The hand turns by hand on its forearm coupling, and this bearing carries it. Two are used, one pushed in from each end of the plug.

Heights are from the plug's lower end:
- Plug bore: 20.0 mm, from 5.54 to 15.8 mm, with a 0.3 mm lead-in at the lower end.
- Hub: bare 7075 aluminium, 17.96 mm.
- Above, the hub's shoulder runs at 17.0 mm. A fixed plate with a 22.6 mm hole lies round it, its top at 16.8 mm, and the shoulder must not touch that plate.
- Below, a steel shim ring of 25 mm outside diameter turns with the hub, its face at 4.30 mm. The bore there is 27 mm.

The worst load is 10 Nm of bending, from a push on the fingertips. Movement is slow and occasional, with sweat and dust about. We need 600 a year.

The bearing has to take bending and end thrust in a short plug, so one flanged piece does both. Greased phosphor bronze serves at this speed, but a bare aluminium hub would wear before it, and sweat between the two metals would corrode the hub. So the hub's designer is asked to have the hub and its shoulder hard-anodised: turned to 17.93 mm, the hub grows to 17.96 mm under a coat 0.03 mm thick, and is then lightly polished to spare the bronze. The shoulder, which rubs on the upper flange, is turned back to 17.015 mm and grows to 17.0 mm, and is polished too. Threads on that piece are masked, as the coat would tighten them. The bush is drawn for these finished sizes, with 0.04 mm of play on the hub.

- The flange is 22 mm across, which clears the plate's 22.6 mm hole. At 1.2 mm thick it fills the space from 15.8 to 17.0 mm and keeps the shoulder 0.2 mm above the plate. The same flange at the lower end leaves 0.04 mm to the shim ring.
- The length is 5 mm. Two bushes leave a gap between them, so their bearing centres stand 7.4 mm apart. Then 10 Nm gives about 1,360 N on each, or 16 MPa on 18 × 4.7 mm.
- The outside is 20.06 mm for a press fit, with a 0.3 mm chamfer to start it. The bore is sized to 18.0 mm after pressing, because the fit closes it.

Bore and outside are turned in one chucking, so they stay concentric.

CAD program (build123d, mm):

```python
"""Wrist bush."""

from build123d import *

PRESS = 0.03
LEAD_IN = 0.6
HUB_D = 18.0
WRIST_BUSH_D, WRIST_BUSH_L, WRIST_FLANGE = 20.0, 5.0, (22.0, 1.2)  # two flanged bushes, one from each end of the plug


def outline(*points, mode=Mode.ADD):
    turn = sum(a[0] * b[1] - a[1] * b[0] for a, b in zip(points, points[1:] + points[:1]))
    Polygon(*(points if turn > 0 else points[::-1]), align=None, mode=mode)


def chamfered(d, z0, z1, edge):
    """The corners of a round from z0 to z1 with both edges broken."""
    return [(d - 2 * edge, z0), (d, z0 + edge), (d, z1 - edge), (d - 2 * edge, z1)]


def wrist_bush_profile():
    """The outside, from the flange's face."""
    (flange, thick), seat = WRIST_FLANGE, WRIST_BUSH_D + 2 * PRESS
    return [(flange, 0), (flange, thick), (seat, thick), *chamfered(seat, 0, WRIST_BUSH_L, 0.3)[2:]]


profile = [(HUB_D, 0.3), (HUB_D + LEAD_IN, 0), *wrist_bush_profile(), (HUB_D, WRIST_BUSH_L)]

with BuildPart() as part:
    with BuildSketch(Plane.XZ):
        outline(*[(d / 2, z) for d, z in profile])
    revolve(axis=Axis.Z)

result = part.part
```
